A shower mixer has a plastic cover over its body. This part holds the cover on, and the fitter must be able to take it off by hand to reach the controls.

Heights are from the cover's front face, outward:
- The cover has a 36.6 mm hole round the temperature cartridge.
- The cartridge carries an M36 × 1 outside thread up to 5 mm, then a 27 mm hexagon up to 9 mm.
- From 9 mm outward stands a stop ring, 34.4 mm across. It is set at the factory and must stay in place when this part comes off.
- A turning knob, 41 mm across, begins at 10 mm. It is fitted after this part and taken off before it.
- A scale on the cover starts 23 mm from the axis and must stay visible.
- Wet, soapy surroundings; it shows, and should match chrome.
- 5,000 a year.

The cartridge's thread is the only thing to hold on to, so this is a ring nut: M36 × 1 right through, with 5 mm of it engaged. The thread's open bore passes over the 34.4 mm stop ring, so the temperature setting isn't touched.

At 42 mm outside, the wall is 3 mm over the thread's major diameter. The ring bears on the cover about 2.2 mm wide all round, matches the knob above it, and stays inside the scale. It is 9 mm high, which hides the thread and hexagon and leaves the knob 1 mm to turn freely.

It is turned and threaded from CW617N brass bar, polished and chrome plated, with the thread masked. Both outer edges have 0.5 mm chamfers, kind to fingers and to the cover. Hand tightening is enough, since it only clamps a light cover.

The part in CadQuery (millimetres):

```python
"""Collar."""

import cadquery as cq

M36 = 36
COLLAR_D = 42
STAT_COLLAR = 9

result = (
    cq.Workplane("XY")
    .circle(COLLAR_D / 2)
    .extrude(STAT_COLLAR)
    .faces("<Z or >Z")
    .edges()
    .chamfer(0.5)
    .cut(cq.Workplane("XY").circle(M36 / 2).extrude(STAT_COLLAR))
)
```
